Needed: 40,000 a year, two for each display stand. A pair of these holds up a thumb piano of up to 450 g, 32 mm deep and 152 long, leaning back 18°.

Side view, measured from the table and from the front face of the stand's front plate: the instrument's lower front edge is 14 mm back and 25.5 mm up. Its weight centres about 98 mm up along its length.

Two upright cross plates, 6 mm thick, lie 0 to 6 and 96 to 102 mm back. Their slots open downward, end 14 mm up along the leg, and pinch a 6 mm thickness. In front view the leg leans inward by 12°.

It is assembled by hand and packed flat; no side may exceed 135 mm. The stand is dark wood in look.

One flat profile can be foot, ledge and backrest together, so I laser cut it from 6 mm walnut-faced MDF, the thickness that the cross plates pinch. The profile is symmetrical through the sheet, so one part serves left and right.

The ledge slopes down toward the rear by 18°, square to the backrest, and is 32 mm deep. The instrument therefore leans back against its rest by its own weight; friction may keep its lower edge from sliding, so it is set down right at the back of the ledge. The backrest reaches 110 mm along it, past the centre of weight at 98. It is 10 mm wide at the top and broadens downward.

Two slots, 6.2 wide and open upward, start 14 mm up, where the plates' slots end. The foot runs almost 9 mm beyond each plate, which makes it 119 long, with the load near its middle.

Heights are corrected for the 12° lean. Overall it is 119 × 122 mm. Exposed upper corners are R3.

CAD program (OpenSCAD, mm):

```openscad
// Stand leg.

$fn = 96;

BOARD_T = 4;
BODY_T = 28;
SHEET = 6;
SLOT = 6.2;  // walnut-faced MDF; the cut is set to the measured thickness of each batch
LEAN = 18;
SEAT_Y = 14;
SEAT_Z = 25.5;  // the box's lower front edge lies at the seat
SPLAY = 12;
PLATE_R = 1.5;
TOE = 9;  // how far a leg stands out of a cross plate, below and above
NOSE = 4.5;
NOSE_R = 3;
LAP = 14;  // height on the leg at which the slots' ends meet
BACKREST = 110;  // the backrest reaches past the centre of the box's weight
BACKREST_W = 10;
BRACE_Y = 96;

// Where a point of the box's side view meets the upper edge of a splayed leg.
function on_leg(back, up) =
    let (
        x = SEAT_Y + back * cos(LEAN) + up * sin(LEAN),
        y = SEAT_Z - back * sin(LEAN) + up * cos(LEAN)
    )
    [x, (y - SHEET * sin(SPLAY)) / cos(SPLAY)];

function unit(v) = v / norm(v);

// Points of the arc that rounds corner p between its neighbours a and b.
function arc(a, p, b, r) =
    let (
        u = unit(a - p),
        v = unit(b - p),
        half = acos(u * v) / 2,
        centre = p + unit(u + v) * r / sin(half),
        start = p + u * r / tan(half) - centre,
        from = atan2(start[1], start[0]),
        sweep = sign(cross(p - a, b - p)) * (180 - 2 * half),
        n = ceil($fn * abs(sweep) / 360)
    )
    [for (i = [0 : n]) centre + r * [cos(from + sweep * i / n), sin(from + sweep * i / n)]];

// Polygon from a list of [point, corner radius]; radius 0 leaves the corner sharp.
module rounded_polygon(corners) {
    n = len(corners);
    polygon([
        for (i = [0 : n - 1])
            let (p = corners[i][0], r = corners[i][1])
            each r > 0
                ? arc(corners[(i + n - 1) % n][0], p, corners[(i + 1) % n][0], r)
                : [p]
    ]);
}

depth = BOARD_T + BODY_T;
rear = BRACE_Y + SHEET;
seat = on_leg(0, 0);
corner = on_leg(depth, 0);
top = on_leg(depth, BACKREST);

// Ledge, backrest and heel
module leg() {
    rounded_polygon([
        [[-NOSE, seat[1]], NOSE_R],
        [[-TOE, 0], PLATE_R],
        [[rear + TOE, 0], PLATE_R],
        [[rear + NOSE, seat[1]], NOSE_R],
        [[BRACE_Y - NOSE, seat[1]], NOSE_R],
        [[top[0] + BACKREST_W, top[1]], NOSE_R],
        [top, NOSE_R],
        [corner, 0],
        [seat, 0]
    ]);
}

module slots() {
    for (y = [0, BRACE_Y])
        translate([y + SHEET / 2, LAP + SEAT_Z / 2])
            square([SLOT, SEAT_Z], center = true);
}

linear_extrude(height = SHEET)
    difference() {
        leg();
        slots();
    }
```
